A low steel cabinet houses a robot's controller. Its bottom plate stands directly on the concrete, and we need 40 a year.

Facing the cabinet's front, take the front right corner as datum, x to the back and y along the cabinet to the left. The cabinet measures 498 mm in x and 1,000 in y. Folded end walls of 2 mm sheet stand on the plate at y = 0 and y = 1,000 and are joined to it for good. Front and back sheets are flush with its edges, and the front one comes off.

The controller weighs 42 kg. It covers 380 x 620 mm, centred at x = 245, y = 600. Another 52 kg stands on the cabinet's top and comes down through the ends.

A cable channel in the concrete passes under x = 340, y = 130. Five cables drop into it: two of 16 mm, with plugs 36 mm across, and three of 7 mm. They must not chafe.

The concrete carries the weight, so the plate hardly bends. It has to keep the end walls square while they are welded on and stay flat when the cabinet is moved. A 4 mm plate of S235 does that, twice the thickness of the walls.

It is a plain rectangle of 498 x 1,000 mm with R6 corners, so the front and back sheets end flush with it.

One hole of Ø70 sits over the channel. A rubber grommet in it leaves about 64 mm, so a 36 mm plug passes beside the cables already in place and no cable touches a steel edge. The controller begins at y = 290 and the hole ends at y = 165, which leaves 125 mm to bend the cables downward.

Outline and hole are laser-cut in one go. The plate is powder-coated with the cabinet after welding.

The part in FreeCAD (millimetres):

```python
"""Low cabinet floor."""

import FreeCAD as App
import Part
from FreeCAD import Vector

LOW_W = 498
LOW_L = 1000
LOW_PLATE = 4
LOW_INLET, LOW_INLET_D = (340, 130), 70  # over the floor channel


def make_low_cabinet_plate():
    end = Part.makeBox(LOW_W, LOW_L, LOW_PLATE)
    corners = [e for e in end.Edges if e.BoundBox.ZLength > LOW_PLATE / 2]
    return end.makeFillet(6, corners)


floor = make_low_cabinet_plate()
floor = floor.cut(Part.makeCylinder(LOW_INLET_D / 2, LOW_PLATE, Vector(*LOW_INLET, 0)))

result = floor
Part.show(result)
```
